- Keeps fingers, tools and dust off the circuit board that handles a robot's emergency stop.
- The board is 112 x 80 mm. Take its upper face as the datum.
- Four spacers with M3 threads stand on it, 30 mm high, on a pitch of 102 x 70.
- Leads up to 4 mm thick leave over both long edges, their middles 3 mm above the board, all within 40 mm of the board's centre line.
- It must come off with one small key, without unplugging a lead.
- Sits inside a ventilated box on a vehicle; shaken, but otherwise unloaded.
- Annual need: one.

For a single cover I want no tool and no folded corners, so it is printed in PA12 powder as one open box. PA12 also insulates, which matters if a lead comes loose.

The inside is 113 x 81 mm, half a millimetre clear of the board all round, and 30 deep, so the roof rests on the four spacers. Walls and roof are 2 mm; the cover carries only itself, and 2 mm is stiff enough for a box of this size. Four M3 screws go through the roof.

Both long sides have a notch 94 mm wide and 7 high, open at the bottom. The thickest lead reaches 5 mm above the board, so the cover lifts straight off over the leads while they stay in their terminals. The short sides stay closed. Some dust can still enter by the notches.

CAD program (CadQuery, mm):

```python
"""Stop board cover."""

import cadquery as cq

CLEAR = {2: 2.4, 2.5: 2.9, 3: 3.4, 4: 4.5, 5: 5.5, 6: 6.6, 8: 9}
STOP_BOARD = (112, 80)
STOP_BOARD_PITCH = (102, 70)
STOP_POST, STOP_COVER_WALL, STOP_COVER_GAP = 30, 2, 7  # the leads pass under the cover's long sides

room = [size + 1 for size in STOP_BOARD]
high = STOP_POST
wall = STOP_COVER_WALL

cavity = cq.Workplane("XY").rect(*room).extrude(high).edges("|Z").fillet(3)
notches = cq.Workplane("XY").rect(STOP_BOARD_PITCH[0] - 8, 2 * STOP_BOARD[1]).extrude(STOP_COVER_GAP)

cover = (
    cq.Workplane("XY")
    .rect(*[size + 2 * wall for size in room])
    .extrude(high + wall)
    .edges("|Z")
    .fillet(3 + wall)
    .cut(cavity)
    .cut(notches)
    .faces(">Z")
    .workplane(origin=(0, 0, high + wall))
    .rarray(*STOP_BOARD_PITCH, 2, 2)
    .hole(CLEAR[3], wall)
)

result = cover
```
